When no cold head draws gas, a spring valve must let helium from a compressor's high side back to its low side. This is the valve's housing. Datum: the top of the stub that it stands on, z upward.

- Stub: steel, with a plain socket 12.1 mm wide and 10 mm deep.
- Outlet: a copper pipe of 8 mm, arriving square to the axis at z 26.
- Poppet: a 12 mm hexagon with a conical plastic tip, which is 6 mm across where it must seal, at z 6. It lifts 3 mm. Its hexagon then ends at z 21.
- Screw cap: M16 × 1.5, plug 10 mm long, undercut to 13.7 mm for the first 2.5 mm below its shoulder; shoulder at z 52, sealed by an O-ring 16 × 2.
- Poppet and spring must go in after all hot work, and come out for service.
- Spring force 42 N; pressure test at 35 bar.
- 300 needed a year.

Because the plastic tip cannot stand a torch, the housing is brazed in empty and filled from above through the cap. Free-cutting brass brazes to both steel and copper, and turns quickly from 28 mm hexagon bar.

A 12 mm spigot fits the stub. The 6 mm bore through it ends in a sharp edge at z 6, which is the seat: 42 N over 28.3 mm² opens at 1.5 MPa. Above it a 14 mm bore guides the poppet's corners, which measure 13.9 mm, and gas passes along the flats.

The side socket is 5 mm deep. Its 6 mm port begins at z 23, so the lifted poppet's hexagon stays 2 mm below it. The M16 thread starts 2 mm below the cap's plug, and a 20 mm recess, 1.5 mm deep, squeezes the 2 mm O-ring. Outside the thread the recess has only 3.0 mm² for the cord's 3.1 mm², so the rubber also needs the room of the cap's undercut. The outlet is drilled in a jig.

The part in build123d (millimetres):

```python
"""Bypass body."""

import math
from build123d import *

DEPTH = 600
SKIN, PLATE = 1.5, 3  # thickness of panels; of base and deck
BASE_Z, DECK_Z = 73, 480  # upper faces
FRONT_Y = -DEPTH / 2
POST_Y = DEPTH / 2 - 2 * SKIN
PEEP_Y = (105, 200)
PEEP_Z = 150
RUN_OUT = 3
MIDDLE_X = -45
ROW_PITCH = 89
TOP_ROW = 430
THIRD_ROW = 282
SUPPLY_X, HIGH_GAUGE_X, LOW_GAUGE_X, RETURN_X = (MIDDLE_X + k * ROW_PITCH for k in (-2, -1, 1, 2))
SIZE_8 = dict(thread=25.4, pitch=1.27, out=26.5, nose=21, bore=10, hexagon=28.6, nut=30.2, back=25, tube=12, chamber=19, lift=7, keeper=(42, 56))  # self-sealing coupling size 8, 1-20 UNEF
SIZE_4 = dict(thread=15.88, pitch=1.411, out=19.5, nose=13, bore=4, hexagon=19, nut=19, back=22, tube=6, chamber=10, lift=4, keeper=(32, 46))  # size 4, 5/8-18 UNF
FACE_SLEEVE_LONG = 13
GAUGE_DEEP = 28
CAPSULE_X, CAPSULE_Y = 135, PEEP_Y[0]
SHELL_D = 170
SEAT_D = 160
DISCHARGE_Z = 345
SUMP_Z = 138
SUMP_TUBE_R = 35
SUMP_TUBE_DROP = 20
BOSS_LONG = 18
BASE_CIRCLE = 3
WRAP_START = 150
WRAP_TURN = 60
INJECTION_ANGLE = 480
INLET_R = 48.5
INLET_ANGLE = 135
STUB_TOP = 575
FILL_ANGLE, FILL_D = 45, 8
VESSEL_D = 114.3
VESSEL_LONG = 260
VESSEL_FOOT = 10
HEAD_T = 22
VESSEL_Z = BASE_Z + VESSEL_FOOT
HEAD_Z = VESSEL_Z + VESSEL_LONG
HEAD_TOP = HEAD_Z + HEAD_T
PORT_R = 38
SEPARATOR, SURGE, ADSORBER = (-210, 140), (MIDDLE_X, 140), (SUPPLY_X, -135)
SOCKET = 10
BRAZE_PLAY = 0.1
SEPARATOR_PORTS = {"bypass": (0, 12), "unloader": (45, 6), "gauge": (180, 6), "outlet": (270, 12)}  # angle, spigot
SURGE_PORTS = {"unloader": (135, 6), "bypass": (180, 8), "drain": (225, 12), "gauge": (270, 6), "return": (315, 12)}
DRAIN_ANGLE = 315
HEAD_STUB_H = 15
DIP_TOP = HEAD_TOP + HEAD_STUB_H
ADSORBER_INLET_Z = 100
VALVE_RUN_Z, VALVE_LONG = 400, 64
SUPPLY_RUN_Z = DECK_Z - PLATE - (SUMP_Z - BASE_Z)
BYPASS_H = 52
BYPASS_SEAT_Z = 6
BYPASS_PLUG = 10
BYPASS_FLATS = 28
BYPASS_PORT_Z = 26
BYPASS_SOCKET = 5
STRAINER = (-50, 245)
STRAINER_Z = 185
STRAINER_LONG = 130
ORIFICE_LONG = 34
OIL_CHECK_Z = STRAINER_Z + STRAINER_LONG + ORIFICE_LONG - 2 * SOCKET
OIL_CHECK_LONG = 70
GAS_CHECK_LONG = 126
TUBE_PITCH = 32
TUBES = 16
ROWS = 4
GAS_PASSES = [(0, 7, 0)]  # row, first and last tube
OIL_PASSES = [  # three circuits, in the same form
    [(3, 0, 5), (2, 5, 0), (1, 0, 5)],
    [(3, 6, 7), (2, 7, 6), (1, 6, 7), (0, 8, 15), (1, 15, 10)],
    [(3, 8, 15), (2, 15, 8), (1, 8, 9)],
]
ROW_STEP = TUBE_PITCH * math.cos(math.radians(30))
FAN_Z, COIL_X = 750, -222
GAS_ROW_X, COIL_H = COIL_X + (ROWS - 1) * ROW_STEP / 2, TUBES * TUBE_PITCH
COIL_Z = FAN_Z - COIL_H / 2
TUBE_END_Y, TUBE_LAP = 240, 8
HEADER_Y = 280
HEADER_END = 22
HEADER_COLLAR = 5
RISER_X, SUCTION_TOP, SUCTION_LOOP_Y, INJECTION_TOP, LOOP_RISE = -108, 560, 230, 540, 75
CLIP_T = 0.8  # thickness of the band
CLIP_LINER = 1.5  # thickness of the rubber under the band
UP = (Align.CENTER, Align.CENTER, Align.MIN)
DOWN = (Align.CENTER, Align.CENTER, Align.MAX)


def polar(r, angle, about=(0, 0)):
    return about[0] + r * math.cos(math.radians(angle)), about[1] + r * math.sin(math.radians(angle))


def involute(angle, aside=0.0):
    """A point of the scroll's middle line, or so far outside it."""
    turn, string = math.radians(angle + WRAP_TURN), BASE_CIRCLE * math.radians(angle) + aside
    return BASE_CIRCLE * math.cos(turn) + string * math.sin(turn), BASE_CIRCLE * math.sin(turn) - string * math.cos(turn)


def coil_tube(row, k):
    """x and z of a cooler tube, counted from below; row 0 meets the air first."""
    return GAS_ROW_X - row * ROW_STEP, COIL_Z + TUBE_PITCH * (0.25 + 0.5 * (row % 2) + k)


def circuit(passes):
    """Row and number of each tube, in the direction of flow."""
    return [(row, k) for row, start, end in passes for k in (range(start, end + 1) if end > start else range(start, end - 1, -1))]


def clip_rise(d):
    """From the face that a clip is screwed to, to its pipe's axis."""
    return d / 2 + CLIP_LINER + CLIP_T


CAPSULE = (CAPSULE_X, CAPSULE_Y)
INLET, INJECTION = polar(INLET_R, INLET_ANGLE), involute(INJECTION_ANGLE)
INLET_AT, INJECTION_AT, OUTLET_AT = ((CAPSULE_X + x, CAPSULE_Y + y) for x, y in (INLET, INJECTION, involute(WRAP_START)))
PIPE_Y = POST_Y - PLATE - clip_rise(12)  # the plane of the cooler's gas pipes
HIGH = {name: polar(PORT_R, angle, SEPARATOR) for name, (angle, _) in SEPARATOR_PORTS.items()} | {"drain": polar(PORT_R, DRAIN_ANGLE, SEPARATOR)}
LOW = {name: polar(PORT_R, angle, SURGE) for name, (angle, _) in SURGE_PORTS.items()}
VALVE_X = (SEPARATOR[0] + SURGE[0]) / 2
ELBOW_X = VALVE_X - VALVE_LONG / 2 + SOCKET
IN_HEAD, HEAD_MID, STUB_NECK = HEAD_TOP - SOCKET, HEAD_Z + HEAD_T / 2, HEAD_STUB_H - SOCKET
IN_STUB, ON_STUB = HEAD_TOP + STUB_NECK, HEAD_TOP + HEAD_STUB_H
PANEL_BACK = FRONT_Y + SKIN
IN_SLEEVE = FACE_SLEEVE_LONG - SOCKET  # a pipe ends so far behind its coupling
IN_COUPLING = PANEL_BACK + SIZE_8["back"] + IN_SLEEVE
IN_GAUGE = FRONT_Y + GAUGE_DEEP + 18
IN_BOSS = CAPSULE_Y + SHELL_D / 2 + BOSS_LONG - SOCKET
ON_TUBE = TUBE_END_Y - TUBE_LAP
UNION_X, UNION_Y, UNION_LONG = HIGH_GAUGE_X, ADSORBER[1] + 39, 61  # the adsorber's inlet coupling
FILL_END = (CAPSULE_X + 130, PEEP_Y[1], PEEP_Z)
GAS_CIRCUIT, OIL_CIRCUITS = circuit(GAS_PASSES), [circuit(passes) for passes in OIL_PASSES]
HEADERS = {"Inlet header": [tubes[0] for tubes in OIL_CIRCUITS], "Outlet header": sorted(tubes[-1] for tubes in OIL_CIRCUITS)}  # their tubes, from below
(_, GAS_IN_Z), (_, GAS_OUT_Z) = coil_tube(*GAS_CIRCUIT[0]), coil_tube(*GAS_CIRCUIT[-1])
(OIL_IN_X, OIL_IN_Z), (OIL_OUT_X, OIL_OUT_Z) = (coil_tube(*tubes[0]) for tubes in HEADERS.values())
IN_HEADER = HEADER_END + HEADER_COLLAR - SOCKET  # a pipe ends so far under the lower nipple
PIPES = {  # outside diameter and the corners of the middle line, in the direction of flow
    "Return pipe": (12, [(RETURN_X, IN_COUPLING + GAS_CHECK_LONG - SOCKET, TOP_ROW), (RETURN_X, -60, TOP_ROW), (LOW["return"][0], -60, TOP_ROW), (*LOW["return"], TOP_ROW), (*LOW["return"], IN_STUB)]),
    "Suction pipe": (16, [(*SURGE, DIP_TOP - SOCKET), (*SURGE, SUCTION_TOP), (SURGE[0], SUCTION_LOOP_Y, SUCTION_TOP), (INLET_AT[0], SUCTION_LOOP_Y, SUCTION_TOP + LOOP_RISE), (*INLET_AT, SUCTION_TOP + LOOP_RISE), (*INLET_AT, STUB_TOP - SOCKET)]),
    "Hot gas pipe": (12, [(CAPSULE_X, IN_BOSS, DISCHARGE_Z), (CAPSULE_X, PIPE_Y, DISCHARGE_Z), (RISER_X, PIPE_Y, DISCHARGE_Z), (RISER_X, PIPE_Y, GAS_IN_Z), (GAS_ROW_X, PIPE_Y, GAS_IN_Z), (GAS_ROW_X, ON_TUBE, GAS_IN_Z)]),
    "Cool gas pipe": (12, [(GAS_ROW_X, ON_TUBE, GAS_OUT_Z), (GAS_ROW_X, PIPE_Y, GAS_OUT_Z), (SEPARATOR[0], TUBE_END_Y, HEAD_MID), (*polar(VESSEL_D / 2 + STUB_NECK, 90, SEPARATOR), HEAD_MID)]),
    "Transfer pipe": (12, [(*HIGH["outlet"], IN_STUB), (*HIGH["outlet"], SUPPLY_RUN_Z), (UNION_X, 60, SUPPLY_RUN_Z), (UNION_X, -220, SUPPLY_RUN_Z), (UNION_X, -220, ADSORBER_INLET_Z), (UNION_X, UNION_Y - UNION_LONG - IN_SLEEVE, ADSORBER_INLET_Z)]),
    "Adsorber inlet pipe": (12, [(UNION_X, UNION_Y + SIZE_8["back"] + IN_SLEEVE, ADSORBER_INLET_Z), (UNION_X, -8, ADSORBER_INLET_Z), (SUPPLY_X, -8, ADSORBER_INLET_Z), (SUPPLY_X, ADSORBER[1] + VESSEL_D / 2 + BOSS_LONG - SOCKET, ADSORBER_INLET_Z)]),
    "Supply pipe": (12, [(*ADSORBER, IN_HEAD), (*ADSORBER, TOP_ROW), (SUPPLY_X, IN_COUPLING, TOP_ROW)]),
    "Hot oil pipe": (12, [(CAPSULE_X, IN_BOSS, SUMP_Z), (CAPSULE_X, HEADER_Y, SUMP_Z), (OIL_IN_X, HEADER_Y, SUMP_Z), (OIL_IN_X, HEADER_Y, OIL_IN_Z - IN_HEADER)]),
    "Cool oil pipe": (12, [(OIL_OUT_X, HEADER_Y, OIL_OUT_Z - IN_HEADER), (OIL_OUT_X, HEADER_Y, HEAD_Z), (OIL_OUT_X, STRAINER[1], SUMP_Z), (*STRAINER, SUMP_Z), (*STRAINER, STRAINER_Z + SOCKET)]),
    "Injection pipe": (8, [(*STRAINER, OIL_CHECK_Z + OIL_CHECK_LONG - SOCKET), (*STRAINER, INJECTION_TOP), (INJECTION_AT[0], STRAINER[1], INJECTION_TOP + LOOP_RISE), (*INJECTION_AT, INJECTION_TOP + LOOP_RISE), (*INJECTION_AT, STUB_TOP - SOCKET)]),
    "Bypass pipe": (8, [(*polar(BYPASS_FLATS / 2 - BYPASS_SOCKET, 0, HIGH["bypass"]), ON_STUB + BYPASS_PORT_Z), (*LOW["bypass"], ON_STUB + BYPASS_PORT_Z), (*LOW["bypass"], IN_STUB)]),
    "Drain pipe": (6, [(*HIGH["drain"], VESSEL_Z + 3), (*HIGH["drain"], ON_STUB + BYPASS_PORT_Z), (*polar(BYPASS_FLATS / 2 - BYPASS_SOCKET, 180, LOW["drain"]), ON_STUB + BYPASS_PORT_Z)]),
    "Valve elbow": (6, [(*HIGH["unloader"], IN_STUB), (*HIGH["unloader"], VALVE_RUN_Z), (ELBOW_X, HIGH["unloader"][1], VALVE_RUN_Z)]),
    "Charge pipe": (6, [(MIDDLE_X, PANEL_BACK + SIZE_4["back"] + IN_SLEEVE, THIRD_ROW), (MIDDLE_X, 20, THIRD_ROW), (MIDDLE_X, 20, HEAD_MID), (MIDDLE_X, SURGE[1] - VESSEL_D / 2 - STUB_NECK, HEAD_MID)]),
    "High gauge line": (3, [(*HIGH["gauge"], IN_STUB), (*HIGH["gauge"], TOP_ROW), (HIGH["gauge"][0], 50, TOP_ROW), (HIGH_GAUGE_X, 50, TOP_ROW), (HIGH_GAUGE_X, IN_GAUGE, TOP_ROW)]),
    "Low gauge line": (3, [(*LOW["gauge"], IN_STUB), (*LOW["gauge"], TOP_ROW), (MIDDLE_X, -130, TOP_ROW), (LOW_GAUGE_X, -130, TOP_ROW), (LOW_GAUGE_X, IN_GAUGE, TOP_ROW)]),
    "Oil fill pipe": (FILL_D, [FILL_END, (CAPSULE_X + (PEEP_Y[1] - CAPSULE_Y) / math.tan(math.radians(FILL_ANGLE)), PEEP_Y[1], PEEP_Z), (*polar(SEAT_D / 2 + 0.3, FILL_ANGLE, CAPSULE), PEEP_Z)]),
    "Sump tube": (10, [(CAPSULE_X, CAPSULE_Y + SUMP_TUBE_R, SUMP_Z - SUMP_TUBE_DROP), (CAPSULE_X, CAPSULE_Y + SUMP_TUBE_R + SUMP_TUBE_DROP, SUMP_Z), (CAPSULE_X, IN_BOSS - 4, SUMP_Z)]),
}


def facing(point, normal):
    """The plane through a point whose z is the normal; on an upright face its y points up."""
    normal = Vector(normal)
    return Plane(point, x_dir=Vector(0, 0, 1).cross(normal) if abs(normal.Z) < 0.5 else (1, 0, 0), z_dir=normal)


def disc(d, z0, z1, places=((0, 0),), plane=Plane.XY, mode=Mode.ADD):
    """Cylinders square to the plane, from z0 to z1."""
    with BuildSketch(plane.offset(z0)) as circles:
        with Locations(*places):
            Circle(d / 2)
    extrude(circles.sketch, amount=z1 - z0, dir=plane.z_dir, mode=mode)


def bore(d, z0, z1, places=((0, 0),), plane=Plane.XY):
    disc(d, z0, z1, places, plane, Mode.SUBTRACT)


def hexagon(flats, z0, z1, mode=Mode.ADD):
    with BuildSketch(Plane.XY.offset(z0)) as outline:
        RegularPolygon(flats / 2, 6, major_radius=False)
    extrude(outline.sketch, amount=z1 - z0, mode=mode)


def radial(angle, z):
    """The plane that looks outward from the z axis at that angle and height."""
    return facing((0, 0, z), (*polar(1, angle), 0))


def port_bore(tube):
    return max(tube - 2, 2.5)


def drilled_socket(plane, tube, floor, deep):
    """A brazing socket along the plane's z, with the drill's point under its floor."""
    socket = (tube + BRAZE_PLAY) / 2
    with Locations(plane.offset(floor)):
        Cylinder(socket, deep, align=UP, mode=Mode.SUBTRACT)
        Cone(0, socket, 0.6 * socket, align=DOWN, mode=Mode.SUBTRACT)


BYPASS_SPIGOT, BYPASS_BORE, BYPASS_GUIDE, BYPASS_THREAD, BYPASS_PITCH = 12, 6, 14, 16, 1.5
BYPASS_TAPPED = BYPASS_H - BYPASS_PLUG - 2
BYPASS_CORE = BYPASS_TAPPED - RUN_OUT * BYPASS_PITCH
O_RING_CORD, O_RING_FITTED = 2, 1.5  # O-ring 16 x 2, ISO 3601
O_RING_SEAT = BYPASS_THREAD + 2 * O_RING_CORD
tube = PIPES["Bypass pipe"][0]

with BuildPart() as body:
    hexagon(BYPASS_FLATS, 0, BYPASS_H)
    Cylinder(BYPASS_SPIGOT / 2, SOCKET, align=DOWN)
    Hole(BYPASS_BORE / 2)
    for d, floor in ((BYPASS_GUIDE, BYPASS_SEAT_Z), (BYPASS_THREAD - BYPASS_PITCH, BYPASS_CORE), (BYPASS_THREAD, BYPASS_TAPPED)):  # M16 x 1.5
        bore(d, floor, BYPASS_H)
    bore(O_RING_SEAT, BYPASS_H - O_RING_FITTED, BYPASS_H)
    drilled_socket(radial(90, BYPASS_PORT_Z), tube, BYPASS_FLATS / 2 - BYPASS_SOCKET, BYPASS_SOCKET)
    bore(port_bore(tube), 0, BYPASS_FLATS, plane=radial(90, BYPASS_PORT_Z))

result = body.part
```
